Lower half of a plug-in optical module's housing; it carries the board and two side catches. Datum: x back from the flange's rear face, y from the centreline, z up from the seam.

- Rail: body 36 wide, 7.5 room below the seam; tongue slots 0.87 high under the seam, from y = 16.8, hard stop x = 16.7.
- Flange: 40.6 wide, down to z = -9.2.
- Board: underside z = -4.15, 1.0 thick, 29.2 wide; 1.7 holes at (30, 12.2), (60.8, -12.2); 80 N forward.
- Catches: 4 x 3.8, centred x = 8.6, z = -2, with a cam forward to x = 0.3, sliding 2.4; rear shoulder 0.8, ending at y = 13.9; 50 N rearward each. Springs seat at y = 10.3.
- Latch arms: y = 13.7 to 17, keels 1.35 deep, sliding 5.
- Optical barrels: axes y = ±6.35, z = 0; collars 6.6 diameter; necks 5 diameter, each with a conductive O-ring 5 x 1 at x = 4.5.
- SC clip: plate x = 0.8 to 1.9, 22.2 wide, 9.2 high, centred on z = 0; four hooks forward to x = -10.2, heads 5.2 high, that spread for two SC plugs.
- Chip: 15 square, on top of the board at x = 46, pressed by a thermal pad above it; a second pad under the board, 13 square, 1.5 thick, squeezed to 1.35.
- Labels on the underside, 0.1 thick: 34 x 15.4 at x = 39, and 6.5 square at x = 7.7.
- M1.6 screws from above: x = 17 and 66.8, y = ±14.6, reaching z = -4.8.
- Must shield radio energy, up to 70 °C.
- 100,000 a year.

Shielding, threads and sliding guides at 100,000 a year point to a zinc die casting, plated with nickel. All the inner pockets open toward the seam, so the die needs no side core and the parts can be laid in from above.

The floor is 1.2 mm thick, or 1.05 mm under the label recess. The board rests on side ledges, and two cast pins of 1.6 mm place it; at 80 N each sees 40/2.0 = 20 MPa in shear.

Each catch guide has about 0.1 mm of play at either side. A step at y = 13.94 stops the catch's shoulder. The guide's rear wall takes the 50 N, and a cored pocket behind it keeps the side wall from becoming a thick lump.

The tongue slots are plain steps in the seam face, closed by the upper half. The four screw holes are cut after casting and run right through; the screws engage 4.8 mm of thread.

The part in CadQuery (millimetres):

```python
"""Cover."""

from math import copysign, radians, tan
import cadquery as cq

HALF_W, HALF_H = 18, 6.75  # X2 module
COVER_END = 68.4
FLANGE_T, FLANGE_HALF_W, FLANGE_HALF_H, FLANGE_R = 1.3, 20.3, 9.2, 1.2
COVER_R = 0.9
LEAD_IN_L, LEAD_IN_H = 1.6, 0.6
SLOT_X, SLOT_W, SLOT_Y = 16.7, 0.87, 16.8  # guide slot and hard stop of the X2 rail
SCREW_XS = (17, 66.8)
SCREW_Y = 14.6
SCREW_D = 1.6
SINK_D, SINK_H = 2, 0.25
RECESSES, RECESS_DEPTH = ((3.7, 11.9, 16.3), (19.3, 57.4, 8.3)), 0.15
DRAFT, CORE_DRAFT, FACE_DRAFT = 1, 2, 0.5
WALL = 1.2
WALL_Y = 15.6
FLOOR = HALF_H - WALL
ROOM_X, BAY_X, WIDE_X, REAR_X = 6, 12.6, 19.5, 64.9  # optics room, board bay, its full width, rear wall
ROOM_Y, BAY_Y, LEDGE_Y, EXIT_Y = 9.4, 11.2, 13.7, 12.9
CORE, CORE_DEPTH = (12.5, 15, 13.1, 16.8), 4.5  # keeps the cover's side wall thin
NOSE_X, NOSE_HALF_W, NOSE_HALF_H, NOSE_R, FRAME_X = -13.8, 12.7, 5.3, 0.8, -11.6
PORT_Y = 6.35
PORT_W = 9.05
PORT_H = 7.45
FERRULE_STOP = -1
HOOK_X = FERRULE_STOP - 6.85
HOOK_TIP = -10.2
HOOK_SPAN = 7.4
HOOK_T = 1.05
EAR_H = 5.2
CLIP_X, CLIP_T, CLIP_HALF_W, CLIP_HALF_H = 0.8, 1.1, PORT_Y + HOOK_SPAN / 2 + HOOK_T, 4.6
COLLAR_D = 6.6
COLLAR_T = 1
NECK_D = 5
RING_X = 4.5
RING_GROOVE_D = 6.6
RING_GROOVE_W = 1.4
BOARD_T = 1
BOARD_Z = -4.15
PINS = ((30, 12.2), (60.8, -12.2))
PIN_D = 1.6
CHIP_X = 46
CHIP_W = 15
SHEET_T = 1.5
BACKING_Z = BOARD_Z - SHEET_T + 0.15  # a second pad under the chip keeps the first from bending the board
CATCH_X = 8.6
CATCH_L = 4
CATCH_H = 3.8
CATCH_Z = -2
CATCH_HEEL, CATCH_SEAT, SHOULDER_W, SHOULDER_Y = 12.7, 10.3, 0.8, 13.9
CATCH_FRONT, CATCH_REAR, CATCH_TRAVEL = CATCH_X - CATCH_L / 2, CATCH_X + CATCH_L / 2, CATCH_HEEL - CATCH_SEAT
WING_X, WING_Y, WING_T, CAM_END = 0.3, 15.1, 1, 4.6
PLAY = 0.1
ARM_IN = 13.7
ARM_BACK = 17
KEEL_H = 1.35
SIDES = (1, -1)
SCREWS = [(x, side * SCREW_Y) for x in SCREW_XS for side in SIDES]
FRONT_ROOMS = ((ROOM_X, BAY_X, ROOM_Y), (BAY_X, WIDE_X, BAY_Y))


def patch(x0, x1, y0, y1):
    return [(x0, y0), (x1, y0), (x1, y1), (x0, y1)]


def stepped(*steps):
    """An outline symmetric about the x axis, from runs of (x0, x1, half width)."""
    half = [(x, y) for x0, x1, y in steps for x in (x0, x1)]
    return [(x, -y) for x, y in half] + half[::-1]


def inset(outline, distance):
    """The outline with each side moved inward, its corners kept sharp."""
    points = [cq.Vector(x, y, 0) for x, y in outline]
    following = points[1:] + points[:1]
    distance = copysign(distance, sum(a.cross(b).z for a, b in zip(points, following)))
    moved = []
    for a, b, c in zip(points[-1:] + points[:-1], points, following):
        u, v = (b - a).normalized(), (c - b).normalized()
        k = distance / (1 + u.dot(v))
        moved.append((b.x - k * (u.y + v.y), b.y + k * (u.x + v.x)))
    return moved


def drafted(outline, z0, z1, r=0.5, edge=0, angle=CORE_DRAFT):
    """A pocket or pad that narrows from z0 to z1, with corners r and its far edge rounded."""
    near = [cq.Vector(x, y, z0) for x, y in outline]
    far = [cq.Vector(x, y, z1) for x, y in inset(outline, abs(z1 - z0) * tan(radians(angle)))]
    sides = zip(near, near[1:] + near[:1], far[1:] + far[:1], far)
    faces = [cq.Face.makeFromWires(cq.Wire.makePolygon(loop, close=True)) for loop in (near, far, *sides)]
    form = cq.Workplane(obj=cq.Solid.makeSolid(cq.Shell.makeShell(faces)))
    if r:
        form = form.edges("not #Z").fillet(r)
    if edge:
        form = form.edges(">Z" if z1 > z0 else "<Z").fillet(edge)
    return form


def bar(x0, x1, half_w, z, r, angle=DRAFT):
    """Half of an outside form, from the seam down to z, with its two long edges rounded."""
    return drafted(stepped((x0, x1, half_w)), 0, z, r=0, angle=angle).edges("<Z and |X").fillet(r)


def pair(form):
    return form.mirror("XZ", union=True)


def cones(points, z, r0, r1, height):
    cone = cq.Solid.makeCone(r0, r1, height)
    return cq.Workplane(origin=(0, 0, z)).pushPoints(points).eachpoint(lambda loc: cone.moved(loc), True)


def chip_outline():
    return stepped((CHIP_X - CHIP_W / 2, CHIP_X + CHIP_W / 2, CHIP_W / 2))


def shared_pockets(way):
    # In both castings: ports, hook reliefs, clip groove and cradles
    port, swing, back = PORT_W / 2 + 0.07, HOOK_SPAN / 2 + HOOK_T + 0.85, CLIP_X + CLIP_T + PLAY
    relief = [(HOOK_TIP - 0.6, PORT_Y - swing), (CLIP_X + 1, PORT_Y - swing), (CLIP_X + 1, CLIP_HALF_W),
              (HOOK_X + 1, PORT_Y + swing), (HOOK_TIP - 0.6, PORT_Y + swing)]
    groove = stepped((CLIP_X - 0.05, back, CLIP_HALF_W + PLAY), (back, back + COLLAR_T + 0.05, PORT_Y + COLLAR_D / 2 + 0.3))
    ring = cq.Workplane("YZ", origin=(RING_X, PORT_Y, 0))
    cradle = (
        ring.circle(NECK_D / 2 + 0.05).extrude((ROOM_X - CLIP_X - CLIP_T) / 2, both=True)
        .union(ring.circle(RING_GROOVE_D / 2).extrude(RING_GROOVE_W / 2, both=True))
    )
    return [
        pair(drafted(patch(FRAME_X - 0.2, CLIP_X + 1, PORT_Y - port, PORT_Y + port), 0, way * PORT_H / 2, r=0, angle=DRAFT)),
        pair(drafted(relief, 0, way * (EAR_H / 2 + 0.2), r=0.3, angle=DRAFT)),
        drafted(groove, 0, way * (CLIP_HALF_H + PLAY), r=0.4, edge=0.3, angle=DRAFT),
        pair(cradle),
    ]


def cover_outside():
    lead_in = (
        cq.Workplane("XZ")
        .polyline([(COVER_END - LEAD_IN_L, -HALF_H), (COVER_END, -HALF_H), (COVER_END, LEAD_IN_H - HALF_H)])
        .close()
        .extrude(HALF_W, both=True)
    )
    outside = (
        bar(-FLANGE_T / 2, COVER_END, HALF_W, -HALF_H, COVER_R)
        .intersect(drafted(stepped((NOSE_X, COVER_END, HALF_W + 0.01)), 0, -HALF_H, r=1.2, angle=DRAFT))
        .cut(lead_in)
        .union(bar(-FLANGE_T, 0, FLANGE_HALF_W, -FLANGE_HALF_H, FLANGE_R, FACE_DRAFT))
        .union(bar(FRAME_X + 0.05, -FLANGE_T / 2, NOSE_HALF_W, -NOSE_HALF_H, NOSE_R))
    )
    for recess in RECESSES:
        outside = outside.cut(drafted(stepped(recess), -HALF_H, RECESS_DEPTH - HALF_H, r=0.8, angle=0))
    return outside.cut(cones(SCREWS, -HALF_H, SINK_D / 2, SINK_D / 2 - SINK_H, SINK_H))


def latch_seat():
    # Catch guide with the step that stops its shoulder, rooms for its cam and wing, and the arm's way through the flange
    bed, wall, gap = CATCH_Z - CATCH_H / 2 - PLAY, ARM_BACK + PLAY, 0.12
    front, rear, seat, stop = CATCH_FRONT - gap, CATCH_REAR + gap, CATCH_SEAT - 0.04, SHOULDER_Y + 0.04
    guide = [(front, seat), (rear + SHOULDER_W, seat), (rear + SHOULDER_W, stop), (rear, stop), (rear, HALF_W + 1), (front, HALF_W + 1)]
    cam = [(WING_X - 0.25, wall), (WING_X - 0.25, WING_Y - CATCH_TRAVEL - PLAY), (CAM_END + 0.25, seat)]
    return [
        drafted(guide, 0, bed, r=0.2, angle=DRAFT),
        drafted([*cam, (CAM_END + 0.25, wall)], 0, bed, r=0.3, angle=DRAFT),
        drafted([*cam, (CATCH_X, seat), (CATCH_X, wall)], 0, CATCH_Z - WING_T / 2 - 0.15, r=0.3, angle=DRAFT),
        drafted(patch(-FLANGE_T - 1, WING_X + 1, ARM_IN - PLAY, wall), 0, -KEEL_H, r=0, angle=DRAFT),
    ]


tapped = True

cover = cover_outside()
for pocket in shared_pockets(-1):
    cover = cover.cut(pocket)
# board seat with its way out at the rear, the room under it, the seat of the lower pad, and the pins
cover = (
    cover
    .cut(drafted(stepped((WIDE_X, REAR_X, WALL_Y), (REAR_X, COVER_END + 1, EXIT_Y)), 0, BOARD_Z, r=0.6, edge=0.3))
    .cut(drafted(stepped(*FRONT_ROOMS, (WIDE_X, REAR_X - 0.5, LEDGE_Y)), 0, -FLOOR, r=0.6, edge=0.4))
    .union(drafted(chip_outline(), -FLOOR, BACKING_Z, r=1, angle=10))
)
for x, y in PINS:
    cover = cover.union(drafted(patch(x - 1.3, x + 1.3, y - copysign(1.3, y), copysign(WALL_Y, y)), -FLOOR, BOARD_Z, r=1))
cover = cover.union(cones(PINS, BOARD_Z, PIN_D / 2, PIN_D / 2 - 0.06, BOARD_T + 0.4))
cover = cover.cut(pair(drafted(patch(SLOT_X, COVER_END + 1, SLOT_Y, HALF_W + 1), 0, -SLOT_W, r=0.3)))
for pocket in (*latch_seat(), drafted(patch(*CORE), 0, -CORE_DEPTH)):
    cover = cover.cut(pair(pocket))
if tapped:
    cover = cover.cut(cq.Workplane().pushPoints(SCREWS).circle(SCREW_D / 2).extrude(HALF_H + 1, both=True))

result = cover
```
